- 2,400 a year, eight to a tool.
- Guides one small air piston that pushes a tilting carrier back to centre.
- Datum: the tool axis; all places are radii from it.
- Seat: a 14 bore in aluminium with a ledge at 30.5, open 11.5 wide below. The ring's rim is at 55.96.
- Piston: head 11.44 in diameter, 8 long, with an O-ring 2 to 4 above its underside. Stem 4.95, 18.5 long, with a 1.5 tip that rests on the carrier at 25.
- At rest the head's underside must stop at 45. It lifts up to 2.7.
- Air at 5 bar acts above the head, 52 N. The carrier rubs sideways on the tip.
- The air is dry, so only assembly grease lubricates it.

The piston's rest position is the tool's centre, so the bush is a stop as well as a guide. I turn it from phosphor bronze, which runs well on a little grease, with seat, cylinder and stem guide in one chucking so that all three line up.

It is 23.5 long and 14.04 outside, a press fit that ends on the ledge. The floor is 14.5 above the inner end, which puts the head's underside at 45. All of that floor guides the 5 mm stem, nearly three diameters, while only 5.5 of stem and tip overhang toward the rubbing carrier.

The 11.5 cylinder is straight for 8. At full lift the O-ring reaches 6.7, so it never leaves the straight part. A flared mouth above leads it in. A 2 mm hole through the floor vents the space under the head; without it, trapped air would resist the return.

The part in FreeCAD (millimetres):

```python
"""Piston bush. Its origin is the inner end, 30.5 from the tool axis; Z points away from that axis."""

import math

import FreeCAD as App
import Part
from FreeCAD import Vector

WIDE_PRESS = 0.04
EDGE = 0.3
LEAD = 0.5
PISTON_D = 11.5
PISTON_STEM_D = 5
BUSH_D, BUSH_L, BUSH_FLOOR, VENT_D, VENT_R = 14, 23.5, 14.5, 2, 4.4


def half_section(points):
    """A half section in the XZ plane from (diameter, z) corners; a third number chamfers that corner."""
    corners = [Vector(d / 2, 0, z) for d, z in chamfered(points)]
    return Part.Face(Part.makePolygon(corners + corners[:1]))


def chamfered(points):
    """The corners of a closed section, each chamfer as its two ends."""
    corners = []
    for before, (d, z, *size), after in zip(points[-1:] + points[:-1], points, points[1:] + points[:1]):
        for other in (before, after) if size else ():
            share = size[0] / math.hypot((other[0] - d) / 2, other[1] - z)
            corners.append((d + share * (other[0] - d), z + share * (other[1] - z)))
        if not size:
            corners.append((d, z))
    return corners


BUSH_SECTION = [(BUSH_D + WIDE_PRESS, 0, LEAD), (BUSH_D + WIDE_PRESS, BUSH_L), (PISTON_D + 0.8, BUSH_L), (PISTON_D, BUSH_L - 1),
                (PISTON_D, BUSH_FLOOR), (PISTON_STEM_D, BUSH_FLOOR, EDGE), (PISTON_STEM_D, 0)]

bush = half_section(BUSH_SECTION).revolve(Vector(0, 0, 0), Vector(0, 0, 1), 360)
# vents the room under the piston's head
bush = bush.cut(Part.makeCylinder(VENT_D / 2, BUSH_FLOOR + 1, Vector(VENT_R, 0, 0)))

result = bush
Part.show(result)
```
